The carrier holds a motor's wound core on a still axle and leads its heat away; 20,000 a year. z = 0 is the core's middle, angles run about the axle.

Core: bore 56 ±0.04 mm, z = -14 to 14, with a tab 4 mm wide and 0.8 high at 180°. It must seat at z = -14. Insulation beyond that leaves 29.2 mm radius. Axle: seat 17.02 mm between a collar at z = 3.5 and a circlip at -11.5, with a 5 mm key at 180°, 14 mm long with round ends, standing 2 mm proud.

A circuit board rests at z = -7.85 on two M3 screws, radius 19.5, at 30° and 150°. Its lead passes the carrier at 60° with a 6 x 3 mm plug. On the +z side, tie down a 6.4 mm wide pack of splices (radius 19.5, 120°) and a 2.8 mm lead (radius 21.5, 240°).

Peak torque is 16 N m, heat about 46 W.

Heat and shape both favour cast aluminium. Through a 3.5 mm web between rim and hub, 46 W costs about 13 K (46 × ln(25/14) / (2π × 96 × 0.0035)), openings left out.

The carrier is die-cast in A380. The core's seat and the bore are turned in one chucking, so the core runs true to the axle. The seat is 56.08 mm, which leaves 0.025 to 0.135 mm of grip over the tolerances. Aluminium grows faster than the core, so the grip tightens as it warms. A 58 mm flange stops the core, and a cast slot takes its tab.

At peak torque the key presses on about 18 mm² of the hub: 16 / 0.0095 / 18 = 94 MPa, below the casting's yield of about 160.

Two cast studs carry the board, and six ribs stiffen the web. Four 8.2 mm windows are cast in; the one at 60° passes the plug. Two pairs of slots take the cable ties.

CAD program (build123d, mm):

```python
"""Stator carrier."""

from math import cos, radians, sin, tan
from build123d import *

RIB_W = 3
RIB_HIGH = 2
RIB_FILLET = 0.8
BOSS_Z = 13
LEAD_IN = 0.5
STATOR_BORE_R = 28
SHEET, SHEETS = 0.5, 56
STACK_Z = SHEET * SHEETS / 2
TAB_W, TAB_HIGH, TAB_PLAY = 4, 0.8, 0.15
HUB_R, HUB_FROM, HUB_TO = 14, -11.5, 3.5
CARRIER_RIM_R, CARRIER_GRIP, CARRIER_WEB = 25, 0.08, 3.5
STOP_R, STOP_T = 29, 6
TAB_SLOT_FROM, TAB_SLOT_DRAFT = -15, 0.7
CARRIER_RIBS, WINDOW_ANGLES, WINDOW_R, WINDOW_D = 6, (0, 60, 180, 300), 19.5, 8.2
STUD_ANGLES, STUD_D, STUD_TAP_DEPTH, STUD_DRILL_DEPTH = (30, 150), 6.5, 5.8, 7
SEAT_D = 17
KEY_W = 5
KEYWAY_TO = 10.8
HEAD_SIZE = (4, 4, 1.05)
HEAD_GAP = 1.2
DISC_T = 0.2
DISC_HUB_T = 1.5
BOARD_T = 1.2
DISC_Z = -BOSS_Z + DISC_HUB_T
ENCODER_Z = DISC_Z + DISC_T + HEAD_GAP + HEAD_SIZE[2] + BOARD_T  # the board's back, on the carrier's studs
SIGNAL_D = 2.8
SPLICE_D = 3.2
SPLICE_ANGLE = 120
BUNDLE_R, BUNDLE_ANGLE = 21.5, 240  # where the signal wires are tied to the carrier
TIE_SLOT = (1.6, 3.2)
UP = (Align.CENTER, Align.CENTER, Align.MIN)


def polar(r, angle, z=0.0):
    return Vector(r * cos(radians(angle)), r * sin(radians(angle)), z)


def outline(corners, plane=Plane.XY):
    """A face through corners (x, y), or (x, y, radius) where one is rounded."""
    with BuildSketch(plane) as sketch:
        Polygon(*[c[:2] for c in corners], align=None)
        for x, y, radius in (c for c in corners if len(c) == 3):
            fillet(sketch.vertices().sort_by_distance((x, y, 0))[0], radius)
    return sketch.sketch


def section(corners):
    """Half the section of a round piece, in (r, z)."""
    return outline(corners, Plane.XZ)


def drilled(d, depth, point=118):
    """A drill's hole from z = 0 down."""
    return [(0, 0), (d / 2, 0), (d / 2, -depth), (0, -depth - d / 2 / tan(radians(point / 2)))]


def cast_rib(wall_z, high, r_from, r_to):
    """A drafted rib along +X that hangs from a wall, round at tip and root."""
    root = RIB_W / 2 + high * tan(radians(10))
    half = [(RIB_W / 2, wall_z - high, RIB_FILLET), (root, wall_z, RIB_FILLET), (root + 1, wall_z), (root + 1, wall_z + 1)]
    with BuildPart() as rib:
        extrude(outline(half + [(-c[0], *c[1:]) for c in reversed(half)], Plane.YZ.offset(r_from)), r_to - r_from, dir=(1, 0, 0))
    return rib.part


CARRIER_R = STATOR_BORE_R + CARRIER_GRIP / 2
CARRIER_WELLS = [  # between hub and rim, with 2 to 3 degrees of draft: +z side, -z side
    [(HUB_R, HUB_TO), (HUB_R + 0.1, CARRIER_WEB / 2, 0.8), (CARRIER_RIM_R, CARRIER_WEB / 2, 1), (CARRIER_RIM_R + 0.5, STACK_Z)],
    [(CARRIER_RIM_R + 0.7, -STACK_Z - STOP_T), (CARRIER_RIM_R, -CARRIER_WEB / 2, 1), (HUB_R + 0.1, -CARRIER_WEB / 2, 1), (HUB_R - 0.4, HUB_FROM)],
]
SPLICE_TIE = Rot(0, 0, SPLICE_ANGLE) * Pos(WINDOW_R, 0, CARRIER_WEB / 2)
BUNDLE_TIE = Rot(0, 0, BUNDLE_ANGLE) * Pos(BUNDLE_R, 0, CARRIER_WEB / 2)


def tie_slots(wide):
    """The two slots for a tie round something so wide."""
    with BuildSketch() as slots:
        with GridLocations(wide + TIE_SLOT[0], 0, 2, 1):
            SlotOverall(TIE_SLOT[1] + 0.6, TIE_SLOT[0], rotation=90)
    return slots.sketch


def carrier_studs(top=ENCODER_Z):
    """Ribs on the -z side of the web; two of them carry the studs of the circuit board."""
    rib = cast_rib(-CARRIER_WEB / 2, RIB_HIGH, HUB_R - 1.5, CARRIER_RIM_R + 1.5)
    with BuildPart() as stud:
        with BuildSketch():
            with Locations((WINDOW_R, 0)):
                Circle(STUD_D / 2 - ENCODER_Z * tan(radians(2)))
        extrude(amount=top, taper=2)
    return [Rot(0, 0, (k + 0.5) * 360 / CARRIER_RIBS) * rib for k in range(CARRIER_RIBS)] + [Rot(0, 0, a) * stud.part for a in STUD_ANGLES]


def carrier_openings():
    """All cast: the windows, the slots for the ties, and the slot that clocks the core by its tabs."""
    slots = [place * Pos(0, 0, -CARRIER_WEB) * tie_slots(wide) for place, wide in ((SPLICE_TIE, 2 * SPLICE_D), (BUNDLE_TIE, SIGNAL_D))]
    with BuildPart() as openings:
        with Locations(*[polar(WINDOW_R, a, -CARRIER_WEB / 2) for a in WINDOW_ANGLES]):
            Cone(WINDOW_D / 2, WINDOW_D / 2 + 0.3, CARRIER_WEB, align=UP)
        for pair in slots:
            extrude(pair, CARRIER_WEB + 1, taper=-2)
            extrude(pair, -1, taper=-2)
        with BuildSketch(Plane.XY.offset(TAB_SLOT_FROM)):
            with Locations((TAB_HIGH + TAB_PLAY - STATOR_BORE_R, 0)):
                RectangleRounded(TAB_W, TAB_W + TAB_PLAY, 0.5, align=(Align.MAX, Align.CENTER))
        extrude(amount=STACK_Z + 1 - TAB_SLOT_FROM, taper=-TAB_SLOT_DRAFT)
    return openings.solids()


studs, openings, bore = carrier_studs(), carrier_openings(), SEAT_D / 2
with BuildPart() as tapped:
    revolve(section([(r, -z) for r, z in drilled(2.5, STUD_DRILL_DEPTH, 140)]), Axis.Z)
    Cylinder(1.5, STUD_TAP_DEPTH, align=UP)
with BuildPart() as carrier:
    rim = [(CARRIER_R - 0.3, STACK_Z), (CARRIER_R, STACK_Z - 0.6), (CARRIER_R, -STACK_Z), (STOP_R, -STACK_Z), (STOP_R, -STACK_Z - STOP_T)]
    hub = [(bore + 0.3, HUB_FROM), (bore, HUB_FROM + 0.3), (bore, HUB_TO - LEAD_IN), (bore + LEAD_IN, HUB_TO)]
    revolve(section(hub + CARRIER_WELLS[0] + rim + CARRIER_WELLS[1]), Axis.Z)
    add(studs)
    add(openings, mode=Mode.SUBTRACT)
    with Locations(*[polar(WINDOW_R, a, ENCODER_Z) for a in STUD_ANGLES]):
        add(tapped.part, mode=Mode.SUBTRACT)
    with BuildSketch():
        Rectangle(KEYWAY_TO, KEY_W, align=(Align.MAX, Align.CENTER))
    extrude(amount=STACK_Z, both=True, mode=Mode.SUBTRACT)

result = carrier.part
```
